A spring latch holds down the lid of a carrying case. This lever, worked by one finger, tightens and frees it. Datum: the pivot axis, 12 mm out from the case wall; "up" is towards the lid.

- Pivot: a 3 mm stud tail on each side, outside a base 25.8 mm wide whose ears have a 4.4 mm radius.
- Link pin, 3 mm: when shut, 8 mm below the pivot and 3.7 mm nearer the wall.
- On that pin turns a spring housing 21.4 mm wide and 10.8 mm deep, centred on it and reaching 3.5 mm below it. It swings 110° against the lever.
- The pin is pulled upwards with 90 N when shut and 120 N at the peak.
- The lever swings 120° and stops against the case wall when shut.
- At most 50 N from the finger.
- Outdoor use; 6,000 a year.

The pull passes 3.7 mm behind the pivot, so it turns the lever towards the wall. The lever needs a firm stop there and enough length to be lifted.

It is a channel of 1.5 mm DC01 steel, 29.8 mm wide, pierced, blanked and folded on the multi-slide, then painted. Its inside width of 26.8 mm clears the base by 0.5 mm a side. The back edges of both sides rest on the wall over 6.5 mm and form the stop.

The housing's front stands 13.7 mm from the wall, but the lever's face begins at 13.5 mm. A 22.2 mm wide window, open at the top, lets the housing through and lets it swing.

The tail curves inwards and ends 34 mm below the pivot, with about 8 mm behind its edge for a fingertip. The link pin's arm is never over 8.8 mm, so closing takes at most 120 × 8.8 ÷ 34 = 31 N.

The model, in OpenSCAD:

```openscad
/*
Latch lever. The sides' back edges stop it on the case; its tail curves in behind two notches.

The origin is on the case wall, straight behind the pivot: y points to the lid, z out from the wall.
"Top" and "lower" below are meant along z.
*/

$fn = 96;

OVERHANG = 4.5;
LATCH_T = 1.5;
LATCH_R = 0.75;
PIVOT_OUT = 12;
EAR_R = 4.4;
LEVER_HOLE = 3.15;
LINK_PIN_Y = -8;
TONGUE_R = 2.3;
PULL_LINE = OVERHANG + LATCH_T + TONGUE_R; // the link pin's distance from the wall when shut; the pull runs behind the pivot: past centre
LEVER_W = 29.8;
LEVER_H = 15;
LEVER_SIDE = -23;
LEVER_TAIL = -26.5;
TAIL_R = 6;
WINDOW_W = 22.2;
WINDOW_Y = -16.5;

bend_x = LEVER_W / 2 - LATCH_T - LATCH_R;
bend_z = LEVER_H - LATCH_T - LATCH_R;
rail_y = -EAR_R - LATCH_T;
tail_outer = TAIL_R + LATCH_T;
eps = 0.01;

// The section of a bar that stands on the channel's lower edge, its top edges rounded to r.
module bar(width, height, r) {
    intersection() {
        translate([-width / 2, 0])
            square([width, height]);
        hull() {
            translate([-width / 2, 0])
                square([width, height - r]);
            for (side = [-1, 1])
                translate([side * (width / 2 - r), height - r])
                    circle(r);
        }
    }
}

// A point on the tail's curl, at an angle from its top, and a straight tail further on.
function curl(r, angle, tail = 0) = [
    -r * sin(angle) - tail * cos(angle),
    r * cos(angle) - tail * sin(angle)
];

module channel() {
    translate([0, rail_y, LEVER_H - 3])
        rotate([90, 0, 0])
            linear_extrude(rail_y - LEVER_SIDE)
                difference() {
                    bar(LEVER_W, 3, LATCH_R + LATCH_T);
                    bar(LEVER_W - 2 * LATCH_T, 3 - LATCH_T, LATCH_R);
                    // opens the lower edge
                    translate([-LEVER_W / 2 + LATCH_T, -eps])
                        square([LEVER_W - 2 * LATCH_T, 2 * eps]);
                }
}

module window() {
    translate([-WINDOW_W / 2, WINDOW_Y, LEVER_H - LATCH_T - eps])
        cube([WINDOW_W, -WINDOW_Y, 2 * LATCH_T]);
}

module sides() {
    for (m = [0, 1])
        mirror([m, 0, 0])
            translate([LEVER_W / 2 - LATCH_T, 0, 0])
                rotate([90, 0, 90])
                    linear_extrude(LATCH_T)
                        difference() {
                            union() {
                                polygon([
                                    [LEVER_SIDE, 0],
                                    [WINDOW_Y, 0],
                                    [rail_y, 3],
                                    [2.5, PIVOT_OUT - 3],
                                    [0, bend_z],
                                    [LEVER_SIDE, bend_z]
                                ]);
                                translate([0, PIVOT_OUT])
                                    circle(EAR_R);
                            }
                            for (p = [[0, PIVOT_OUT], [LINK_PIN_Y, PULL_LINE]])
                                translate(p)
                                    circle(LEVER_HOLE / 2);
                        }
}

// Reaches into the channel by eps.
module tail() {
    translate([-LEVER_W / 2, LEVER_TAIL, LEVER_H - LATCH_T - TAIL_R])
        rotate([90, 0, 90])
            linear_extrude(LEVER_W)
                polygon([
                    [LEVER_SIDE - LEVER_TAIL + eps, TAIL_R],
                    for (a = [0:3.5:70]) curl(TAIL_R, a),
                    curl(TAIL_R, 70, 1.5),
                    curl(tail_outer, 70, 1.5),
                    for (a = [0:3.5:70]) curl(tail_outer, 70 - a),
                    [LEVER_SIDE - LEVER_TAIL + eps, tail_outer]
                ]);
}

module notches() {
    for (m = [0, 1])
        mirror([m, 0, 0])
            translate([0, 0, LEVER_H - LATCH_T - eps])
                linear_extrude(LATCH_T + 2 * eps)
                    polygon([
                        [bend_x, LEVER_SIDE + 2 * eps],
                        [bend_x, LEVER_SIDE - LATCH_T],
                        [LEVER_W / 2, LEVER_TAIL + 0.3],
                        [LEVER_W / 2 + eps, LEVER_TAIL + 0.3],
                        [LEVER_W / 2 + eps, LEVER_SIDE + 2 * eps]
                    ]);
}

union() {
    difference() {
        channel();
        window();
    }
    sides();
    difference() {
        tail();
        notches();
    }
}
```
